Where a robot's forearm opens toward its wrist, the tool's hoses leave a straight tube and bend with the wrist, up to 135° either way. They rub on the opening many times a minute. This part is the lip that they rub on.

- Tube: 50 mm bore, 54 mm outside. Its end is flush with the floor of the recess, and it must not creep forward.
- Recess in the forearm: 80 mm across, on the tube's axis, only 1 mm deep at its shallowest.
- Threads in the recess floor: two M4 on a 68 mm circle, opposite each other.
- The wrist swings past, 57 mm in front of the recess floor.
- Dry, with some rubber dust.
- Needed: 2,000 a year.

The lip has to be smooth and slippery, so I mould it in acetal. The shape is a flat ring that a simple two-part mould makes without slides, and 2,000 a year carry such a small tool.

The ring is 3 mm thick and 78 mm across, which leaves 1 mm all round in the recess. Its bore starts at 50 mm, level with the tube, and its front edge is rounded with a 2.5 mm radius. That takes up most of the thickness, so the hoses never meet a sharp corner. Outside and bore each open by 0.1 mm on the radius over the thickness, for release from the mould.

The ring covers the 2 mm wall of the tube's end, so the tube can't creep forward. Two 4.5 mm holes on the 68 mm circle take M4 button-head screws, whose heads lie on flat material between the lip and the outer edge. They end about 5 mm above the recess floor, far from the wrist.

CAD program (build123d, mm):

```python
"""Guide tube mouth. Z runs along the tube's axis toward the wrist; the recess floor is at z = 461."""

import math
from collections import namedtuple
from build123d import *

PASSAGE = 50  # clear bore through guide tube and flange, for the tool's lines alone
DRAFT = 2
EDGE = 0.5
CLEAR = {3: 3.4, 4: 4.5, 5: 5.5, 6: 6.6, 8: 9, 10: 11, 12: 13.5, 16: 18}
PLANES = dict(X=Plane.YZ, Y=Plane.ZX, Z=Plane.XY)
Cut = namedtuple("Cut", "kind way at d depth more", defaults=[None])  # a machined feature; way: the side that the tool comes from
CROTCH_X = 462


def axis_of(way):
    return PLANES[way[1]].z_dir * (1 if way[0] == "+" else -1)


def facing(way, at=(0, 0, 0), turn=0):
    """A place at a point, with its Z along way, turned about that Z."""
    return Plane(at, x_dir=PLANES[way[1]].x_dir, z_dir=axis_of(way)).location * Rot(0, 0, turn)


def circle(axis, centre, pcd, angles, first=0):
    """Points on a bolt circle; angles: a count, or a list."""
    angles = [360 * k / angles for k in range(angles)] if isinstance(angles, int) else angles
    return [tuple((facing("+" + axis, centre, first + a) * Pos(pcd / 2, 0)).position) for a in angles]


def sunk(way, at, d, height):
    """A counterbore or spot face; at: the middle of its floor."""
    return Cut("sink", way, at, d, height)


def hole_depth(cut):
    """How deep the drill's full diameter goes."""
    return cut.depth + {"tap": 2 * (cut.more or 0), "ream": cut.more, "drill": 0}[cut.kind]


def drill_size(cut):
    return round(20 * (cut.d - {"tap": cut.more, "ream": 0.2, "drill": 0}[cut.kind])) / 20


def cutters(cuts):
    """The solids that the features take away."""
    for cut in cuts:
        r, h = cut.d / 2, cut.depth
        if cut.kind in ("face", "slot"):
            start = sum(cut.at[0])
            yield [slab(cut.more, cut.way[1], start, start + h * sum(axis_of(cut.way)), draft=0)]
            continue
        if cut.kind in ("tap", "ream", "drill"):
            core, deep = drill_size(cut) / 2, hole_depth(cut)
            profile = [*dict.fromkeys([(0, 0.2), (r, 0.2), (r, -h), (core, -h), (core, -deep), (0, -deep - core * math.tan(math.radians(20)))])]
        elif cut.kind == "seat":
            profile = [(0, 0), (r, 0), (r, h - EDGE), (r + EDGE, h), (0, h)]
        else:
            profile = [((cut.more or 0) / 2, 0), (r, 0), (r, h), ((cut.more or 0) / 2, h)]
        tool = spun(profile)
        yield [facing(cut.way, p) * tool for p in cut.at]


def machine(cuts):
    """Takes the features from the piece that is being built."""
    for tools in cutters(cuts):
        add(tools, mode=Mode.SUBTRACT, clean=False)


def tangents(rounds, grow=0):
    """For circles (a, b, radius; negative for a hollow), counter-clockwise: start, middle and end of the arc that a taut line leaves on each."""
    rounds = [(a, b, r + grow) for a, b, r in rounds]
    normals = [math.atan2(q[1] - p[1], q[0] - p[0]) - math.acos((p[2] - q[2]) / math.dist(p[:2], q[:2])) for p, q in zip(rounds, rounds[1:] + rounds[:1])]
    arcs = []
    for k, (a, b, r) in enumerate(rounds):
        swept = (normals[k] - normals[k - 1]) % math.tau - (math.tau if r < 0 else 0)
        arcs.append([(a + r * math.cos(t), b + r * math.sin(t)) for t in (normals[k - 1] + f * swept for f in (0, 0.5, 1))])
    return arcs


def outline(rounds, axis="Z", at=0, grow=0):
    """That line as a wire across the axis. a and b are the other two of x, y and z, in this order."""
    k = "XYZ".index(axis)
    arcs = [[(*p[:k], at, *p[k:]) for p in arc] for arc in tangents(rounds, grow)]
    return Wire([e for arc, after in zip(arcs, arcs[1:] + arcs[:1]) for e in (Edge.make_three_point_arc(*arc), Edge.make_line(arc[2], after[0]))])


def slab(rounds, axis, start, end, draft=DRAFT, edge=0, grow=0):
    """An outline drawn along the axis with draft; edge rounds its far rim."""
    solid = Solid.make_loft([outline(rounds, axis, start, grow), outline(rounds, axis, end, grow - abs(end - start) * math.tan(math.radians(draft)))], ruled=True)
    return solid.fillet(edge, solid.faces().sort_by(getattr(Axis, axis))[-1 if end > start else 0].edges()) if edge else solid


def half_section(profile):
    """A sketch of points (radius, height, and a corner radius if it has one)."""
    with BuildSketch(Plane.XZ) as half:
        with BuildLine():
            Polyline(*[p[:2] for p in profile], close=True)
        make_face()
        for r, h, corner in (p for p in profile if len(p) == 3):
            fillet(half.vertices().sort_by_distance((r, h, 0))[0], corner)
    return half.sketch


def spun(profile, way="+Z", at=(0, 0, 0)):
    return facing(way, at) * Solid.revolve(half_section(profile).face(), 360, Axis.Z)


def ring_of(z, pcd, count, first=0):
    return circle("Z", (0, 0, z), pcd, count, first)


GUIDE_FRONT, GUIDE_FACE = CROTCH_X - 1, CROTCH_X + 2  # the ring's back, on the recess floor, and its front
MOUTH_OUTSIDE = [(0, GUIDE_FRONT), (38.9, GUIDE_FRONT), (39, GUIDE_FACE), (0, GUIDE_FACE)]
MOUTH_BORE = [(0, GUIDE_FRONT), (PASSAGE / 2, GUIDE_FRONT), (PASSAGE / 2 + 0.1, GUIDE_FACE, 2.5), (30, GUIDE_FACE), (30, GUIDE_FACE + 1), (0, GUIDE_FACE + 1)]
MOUTH_CUTS = [sunk("-Z", ring_of(GUIDE_FACE, 68, 2, 90), CLEAR[4], GUIDE_FACE - GUIDE_FRONT)]

with BuildPart() as mouth:
    revolve(half_section(MOUTH_OUTSIDE), Axis.Z)
    revolve(half_section(MOUTH_BORE), Axis.Z, mode=Mode.SUBTRACT)
    machine(MOUTH_CUTS)

result = mouth.part
```
